This bracket holds the upper pivot of the door on a vacuum drying oven.

Datum: the upright pivot axis, at the level of the door's top edge.

- Case front: 40 mm behind the axis. It offers two M8 threads, 22 mm apart and 21 mm below the datum; their middle is 12.5 mm from the axis, toward the door's middle.
- Only 9 mm is free between the closed door and the case. The door is open at the back, and its side flange is cut back by 14 mm over the top 37.5 mm, to make room for the heads of M8 cap screws, 8 mm high.
- Pivot pin: 8 mm shank, put in from above and clamped by a nut 4 mm high under the bracket. The door's bush stands 1 mm above the door.
- The case's side lies 15.5 mm outside the axis, the door's face 20 mm in front. The bracket stays within both.
- The door weighs about 24 kg and rests on the lower hinge. The upper one takes about 115 N sideways, in any direction as the door swings through at least 120°.
- Fitters must be able to align the door by 0.5 mm.
- 1,000 a year.

The pivot stands 40 mm in front of the case and above the door, while the screws sit behind the door. One fold joins the two: a flat arm over the door and a leg down the case front. I cut it from 4 mm 304 by laser and fold it with a 5 mm inner radius. The leg takes 4 mm of the 9 mm gap. The screw heads stand 8 mm in front of it, so they reach 3 mm into the door's open back, and the cut-back flange passes them as the door swings. Bare stainless needs no paint, which would chip under pin and screws.

The arm's underside lies 5.5 mm above the door: 1 mm for the bush, 4 mm for the nut and 0.5 mm of clearance. The pin's hole is drilled to 8.1 mm, so the pivot hardly shifts. The screw holes are 9 mm for M8, which gives the 0.5 mm of adjustment each way.

Arm and leg are 50 mm wide. With the door open, 115 N pulls 17 mm above the screws: 115 x 17 over 32 x 4²/6 is 23 MPa across the two holes. The arm ends 12 mm in front of the pin, with corners of R16 and R10, inside the door's outline.

CAD program (CadQuery, mm):

```python
"""Top hinge. The origin lies on the pivot axis at the arm's underside, 5.5 mm above the door's top edge; X points to the case's side, Y to the case front, Z up."""

import cadquery as cq

CASE_Y = 60
HINGE_X, HINGE_Y = 389.5, 20
HINGE_W, HINGE_T, HINGE_R, HINGE_MID, HINGE_LEG, HINGE_SCREW, HINGE_PITCH = 50, 4, 5, 377, 36, 21, 22
HINGE_GAP, PIN_HOLE = {1: 5.5, -1: 5}, {1: 8.1, -1: 8}  # 1 is this bracket, above the door; -1 is the separate lower hinge, not built here

s = 1

rear, mid = CASE_Y - HINGE_Y, s * (HINGE_MID - HINGE_X)
bottom = -HINGE_GAP[s] - HINGE_LEG
inner, outer = ("<X", ">X") if s > 0 else (">X", "<X")

bracket = (
    cq.Workplane("YZ", origin=(mid, 0, 0))
    .polyline([
        (-12, 0),
        (rear - HINGE_T, 0),
        (rear - HINGE_T, bottom),
        (rear, bottom),
        (rear, HINGE_T),
        (-12, HINGE_T),
    ])
    .close()
    .extrude(HINGE_W / 2, both=True)
)

# the bend
bracket = bracket.edges(cq.selectors.NearestToPointSelector((mid, rear - HINGE_T, 0))).fillet(HINGE_R)
bracket = bracket.edges(">Y and >Z").fillet(HINGE_R + HINGE_T)

# the free corners of the arm
bracket = bracket.edges(f"|Z and <Y and {inner}").fillet(16)
bracket = bracket.edges(f"|Z and <Y and {outer}").fillet(10)

pin_hole = cq.Workplane("XY").circle(PIN_HOLE[s] / 2).extrude(HINGE_T)
screw_holes = (
    cq.Workplane("XZ", origin=(mid, rear, -HINGE_GAP[s] - HINGE_SCREW))
    .pushPoints([(-HINGE_PITCH / 2, 0), (HINGE_PITCH / 2, 0)])
    .circle(9 / 2)
    .extrude(HINGE_T)
)

result = bracket.cut(pin_hole).cut(screw_holes)
```
